Under a sauna's bench, a frame holds a heating panel against the boarded support and carries slats that keep the sitter's calves off it. Please design the frame's horizontal rail; top and bottom are the same piece.

Heights are from the boards' face, z = 0. The frame is 640 x 336 mm outside, and its uprights have the same section and meet the rail at the corners. The panel is 589 x 285 mm, centred in the frame, with its back at z = 8 and its face at z = 10. Its margins are unheated; the rest runs at about 110 °C. The frame must hold it forward and sideways.

Three upright slats, 281 mm long, 44 wide and 8 thick, end on the rails. Their backs must be 12 mm or more in front of the panel. The bench's front edge is at z = 45, and nothing may stand past it. Heels will knock the frame. 2,000 a year.

One section can do three jobs here: surround the panel, hold it back and seat the slats. It is a spruce moulding, cut at 45° at both ends, so rails and uprights come off the same stock.

From the outer edge inward, the back is solid for 25 mm. The panel's edge starts 25.5 mm in, so it has 0.5 mm of play. A lip 15 mm thick then reaches on to 41 mm and laps the panel's cool margin by 15.5 mm, with its back at z = 10 against the panel's face.

The front of that lip, at z = 25, is the slats' seat, which puts them 15 mm before the panel. The shoulder behind each slat's end is 27 mm in, so 282 mm takes a 281 mm slat. The rail's front is at z = 33, flush with the slats, so heels find no step, and 12 mm behind the bench's edge.

The part in OpenSCAD (millimetres):

```openscad
// Calf rail.

$fn = 96;

PANEL_T = 2;
AIR_GAP = 8;
PANEL_OUT = AIR_GAP + PANEL_T;
CALF_W = 640;
CALF_BAND = 27;
CALF_STEP = 25;

eps = 0.01;

// A moulded section (y, z) that runs along x; its ends may be mitred.
module moulding(outline, length, start = 0, end = 0) {
    depth = max([for (p = outline) p[0]]);
    height = max([for (p = outline) p[1]]);
    plan = [
        [-length / 2 - eps * tan(start), -eps],
        [length / 2 + eps * tan(end), -eps],
        [length / 2 - (depth + eps) * tan(end), depth + eps],
        [-length / 2 + (depth + eps) * tan(start), depth + eps],
    ];
    intersection() {
        rotate([90, 0, 90])
            linear_extrude(height = length + 2 * eps, center = true)
                polygon(outline);
        translate([0, 0, -eps])
            linear_extrude(height = height + 2 * eps)
                polygon(plan);
    }
}

length = CALF_W;

rim = CALF_BAND + 14;
lap = CALF_BAND - 2;
thick = CALF_STEP + 8;

moulding(
    [
        [0, 0],
        [lap, 0],
        [lap, PANEL_OUT],
        [rim, PANEL_OUT],
        [rim, CALF_STEP],
        [CALF_BAND, CALF_STEP],
        [CALF_BAND, thick],
        [0, thick],
    ],
    length,
    45,
    45
);
```
